A robot's fingertip feels touch by the pressure of the air inside it. This is its soft skin; heights are from the seat on the finger's last link.
- Seat: a flat disc 36 mm across, with a 30 mm thread standing up from its middle. The thread is 8 mm high, and hollow from 2 mm up, with a 25.6 mm bore.
- A ring on that thread goes inside the skin. It is 33.7 mm across and comes to rest with its lower face at 1.7 mm, its top at 9.5 mm. Skin and seat must be airtight there.
- Pressing in the end by 4 mm with something flat should raise the pressure by at least 2 kPa.
- It should feel like a finger's end, grip a toy, and be no longer than 55 mm.
- People touch it all day.
- Eight a year.

Soft, grippy and airtight in one piece means moulded silicone. The skin is a tube 36 mm across, flush with its seat, closed by a half sphere; it is 33 mm long and 1.5 mm thick.

At the mouth it turns inward to a lip 2 mm thick. The ring leaves 1.7 mm for it, so the lip is squeezed by 15% and seals without glue. The lip's hole is 30.4 mm and passes the thread. The skin's inside is 33 mm, so it stretches by 0.7 mm over the ring and sits snugly.

The lip is an undercut, but the skin only has to stretch from 30.4 to 33 mm, under 9%, to come off its core. It is blown off with air, and the core stays in one piece.

The cell holds about 18 cm³ once the ring is in. A flat 4 mm dent takes out 0.76 cm³. In a rigid cell that would raise the pressure by 4.3 kPa, but this skin swells. In silicone as soft as a finger's end (Shore A 30, modulus E about 1.1 MPa), a pressure p swells the tube above the ring by 1.5pr/(Et) of its 4.7 cm³, and the half sphere by half that share of its 9.4 cm³. With r = 17.25 mm and t = 1.5 mm that makes 0.15 cm³ for each kPa, and the air itself gives 0.18 cm³. So the pressure rises by 0.76 / 0.33 = 2.3 kPa, which meets the 2 kPa.

That is why the tube is so short. With 15 mm more the skin would still keep within the 55 mm, but the cell would hold 31 cm³, skin and air would give 0.35 and 0.31 cm³ for each kPa, and the same dent would raise the pressure by only 1.2 kPa, 0.8 too little.

The model, in build123d:

```python
"""Fingertip. A soft air cell, stretched over its ring; a dent of 4 mm raises its pressure by about 2.3 kPa. z = 0 is the last link's pivot, 16 mm below the seat."""

from build123d import *

THREAD_PLAY = 0.2
TIP_D = 36
TIP_SKIN = 1.5
TIP_SEAT = 16
TIP_CENTRE = 31  # a longer tube holds more air and swells more, so that a dent raises the pressure less
TIP_THREAD = 30
TIP_LIP = 2

r, lip = TIP_D / 2, TIP_SEAT + TIP_LIP
inner, mouth = r - TIP_SKIN, TIP_THREAD / 2 + THREAD_PLAY
with BuildPart() as tip:
    with BuildSketch(Plane.XZ):
        with BuildLine():
            Polyline((inner, TIP_CENTRE), (inner, lip), (mouth, lip), (mouth, TIP_SEAT), (r, TIP_SEAT), (r, TIP_CENTRE))
            CenterArc((0, TIP_CENTRE), r, 0, 90)
            CenterArc((0, TIP_CENTRE), inner, 0, 90)
            Line((0, TIP_CENTRE + r), (0, TIP_CENTRE + inner))
        make_face()
    revolve(axis=Axis.Z)

result = tip.part
```
